- One closed ring of a ten-ring trailer safety chain. Rings of the same size hook through both ends, or through one end of the first ring, and must swing freely.
- Pull, end to end: 7.9 kN without lasting stretch; at least 15.7 kN before breaking.
- The first ring lies flat on the drawbar. An M12 bolt holds it through a sleeve pressed into its end curve. The sleeve is 17.1 mm across, with a knurl that crushes to a 17 mm opening, and 7.8 mm long under a 31 mm flange with a 3.9 mm root radius. The flange must land on the ring about 0.2 mm before the sleeve meets the drawbar.
- The bolt is up to 25 mm from the drawbar's end. The second ring stands upright and must clear that end when the chain is pulled straight.
- At most 60 g each.
- Road salt, all year.
- 700,000 a year.

The flange asks for a ring 8 mm thick, so I start from 8 mm round wire. The sleeve sets the inside width at 17 mm. For the length, the upright ring's end curve is centred one inside length from the bolt. At 43 mm it clears the drawbar's corner by 1.9 mm; at 40 mm it would hit.

Proof load puts about 39 N·m into the crown, or 770 MPa on a straight-beam sum. Mild steel would yield, and thicker mild wire breaks the 60 g limit. Boron steel 23MnB4 at 38 HRC yields at about 1,000 MPa, and the ring weighs 52 g.

The wire is bent through its neighbour, closed and butt welded. The joint sits in the middle of a 26 mm straight side, away from the crown's bending and within reach of the electrodes. It is trimmed to an 8.6 mm band on the ring's inner and outer sides, and flush with the wire on both flat faces. Hardening follows welding, so the joint is treated too; zinc plating comes last.

The flush faces let the first ring lie flat. A band all round would stand 0.3 mm proud of the wire, only 13 mm along from the bolt, so the ring would rock on it and the sleeve's 0.2 mm gap to the drawbar would grow to about 0.35 mm. With the weld flush, the ring is 8.0 mm across its flat faces all the way round, and the gap stays at 0.2 mm.

The part in CadQuery (millimetres):

```python
"""Link. A closed oval of wire, butt welded in the middle of its +Y side."""

import cadquery as cq

WIRE = 8
PITCH, LINK_GAP = 43, 17  # inside length and width
BEND_R = (LINK_GAP + WIRE) / 2
SIDE = PITCH - LINK_GAP  # straight between the bends
WELD_D, WELD_W = 8.6, 4.5  # trimmed band of the butt weld
WELD_T = 7.6  # the band stops short of the flat faces, where the weld is flush with the wire

path = (
    cq.Workplane("XY")
    .moveTo(-SIDE / 2, -BEND_R)
    .lineTo(SIDE / 2, -BEND_R)
    .threePointArc((SIDE / 2 + BEND_R, 0), (SIDE / 2, BEND_R))
    .lineTo(-SIDE / 2, BEND_R)
    .threePointArc((-SIDE / 2 - BEND_R, 0), (-SIDE / 2, -BEND_R))
    .close()
)
link = (
    cq.Workplane("YZ", origin=(-SIDE / 2, -BEND_R, 0))
    .circle(WIRE / 2)
    .sweep(path)
)

weld = (
    cq.Workplane("XY", origin=(0, BEND_R, 0))
    .polyline([
        (-(WELD_W + WELD_D) / 2, 0),
        ((WELD_W + WELD_D) / 2, 0),
        (WELD_W / 2, WELD_D / 2),
        (-WELD_W / 2, WELD_D / 2),
    ])
    .close()
    .revolve(360, (0, 0, 0), (1, 0, 0))
    .intersect(cq.Workplane("XY", origin=(0, BEND_R, 0)).box(2 * WIRE, 2 * WIRE, WELD_T))
)

result = link.union(weld)
```
